A small two-pin connector on a servo motor is used only while the main cable is changed. For the rest of its life it has to stay covered.

- Connector: a square post of 12 mm with 2 mm corners, 9 mm high over a flat plate, open at the top. It narrows slightly upward.
- On one side, the nut of a cable plug turns 11.5 mm from the post's middle. The side toward the motor's shaft end is free for 25.5 mm from the post's middle; there the motor's finned housing rises about 13 mm over the plate.
- A fitter in gloves must get the cover off with a finger, and push it back on many times.
- Surroundings: oil mist, splashes, vibration from the robot.
- Quantity: 20,000 a year.

It comes off rarely, but then in gloves, so the grip and the way to lift it decide the shape. I mould it in an oil-resistant grade of TPE as a square cap whose inside is 11.7 mm, 0.3 mm less than the post. Common styrene grades swell in oil, and a growth of 2.6% would use up that 0.3 mm. It holds by stretch and survives being pulled off again and again.

On the free side a lip, 11 mm wide, stands out about 1.7 mm near the top, where a gloved finger can get under it: 16.7 mm stay free between the lip and the housing for the fingertip. It is an undercut, so the mould needs a slide there.

The rim flares to 16 mm square, which stiffens the mouth and keeps 3.5 mm from the nut. The inside is 9.7 mm high, so the cap seats on the plate before it touches the post's top. The crown is 1.3 mm thick and carries a round pip, 2 mm high, cored from inside.

CAD program (build123d, mm):

```python
"""Battery cap. A soft square cap with a flared rim, a round pip on its crown, and a lip in front to lift it by."""

from functools import cache
from build123d import *

DRAFT = 1  # degrees; the cap's outside leans by 1.5 times this
FINE_DRAFT = 0.6  # degrees, mouldings and long walls
SHUT_DRAFT = 3.5  # degrees, the lip's sides
BATTERY_W = 12
CAP_WALL = 1.3
LOW_CAP_H = 11
PIP_D, PIP_TOP_D, PIP_H = 4.8, 3, 2
CAP_LIP_W, CAP_LIP_Y, CAP_LIP_Z = 11, (5.8, 8.8), (10, 11.8)


def outline(points, plane=Plane.XY):
    """A closed sketch through points; a third number rounds that corner."""
    corners = [p[:2] for p in points]
    if sum(a[0] * b[1] - b[0] * a[1] for a, b in zip(corners, corners[1:] + corners[:1])) < 0:
        corners.reverse()
    with BuildSketch(plane) as shape:
        Polygon(*corners, align=None)
        for point in (p for p in points if len(p) == 3):
            fillet(shape.vertices().sort_by_distance((*point[:2], 0))[0], point[2])
    return shape.sketch


def section(points):
    """Half a section through the axis, as (radius, z)."""
    return outline(points, Plane.XZ)


def patch(x0, x1, y0, y1, z, corner=0):
    """A rectangle at height z."""
    return outline([(x, y, corner) if corner else (x, y) for x, y in ((x0, y0), (x1, y0), (x1, y1), (x0, y1))], Plane.XY.offset(z))


CAP_GRIP = 0.3  # a cap is this much smaller than the connector that it is stretched over


@cache
def low_cap_room():
    with BuildPart() as room:
        with BuildSketch():
            RectangleRounded(BATTERY_W - CAP_GRIP, BATTERY_W - CAP_GRIP, 2)
        extrude(amount=LOW_CAP_H - CAP_WALL, taper=FINE_DRAFT)
        with Locations((0, 0, LOW_CAP_H - CAP_WALL)):  # cores the pip out
            Cone(PIP_TOP_D / 2, PIP_TOP_D / 4, PIP_H, align=(Align.CENTER, Align.CENTER, Align.MIN))
    return room.part


grip, top = BATTERY_W, LOW_CAP_H + PIP_H
with BuildPart() as lip:
    extrude(patch(-CAP_LIP_W / 2, CAP_LIP_W / 2, *CAP_LIP_Y, CAP_LIP_Z[0], 1.1), CAP_LIP_Z[1] - CAP_LIP_Z[0], taper=SHUT_DRAFT)
    fillet(lip.faces().sort_by(Axis.Z)[-1].edges(), 0.7)
with BuildPart() as cap:
    with BuildSketch():
        RectangleRounded(grip + 2 * CAP_WALL + 0.2, grip + 2 * CAP_WALL + 0.2, 3.2)
    extrude(amount=LOW_CAP_H, taper=1.5 * DRAFT)
    fillet(cap.faces().sort_by(Axis.Z)[-1].edges(), 1.4)
    with BuildSketch():
        RectangleRounded(grip + 2 * CAP_WALL + 1.4, grip + 2 * CAP_WALL + 1.4, 3.8)
    extrude(amount=1.2, taper=15)
    revolve(section([(0, LOW_CAP_H), (PIP_D / 2, LOW_CAP_H), (PIP_TOP_D / 2, top, 0.8), (0, top)]), Axis.Z)
    add(lip.part)
    add(low_cap_room(), mode=Mode.SUBTRACT)

result = cap.part
```
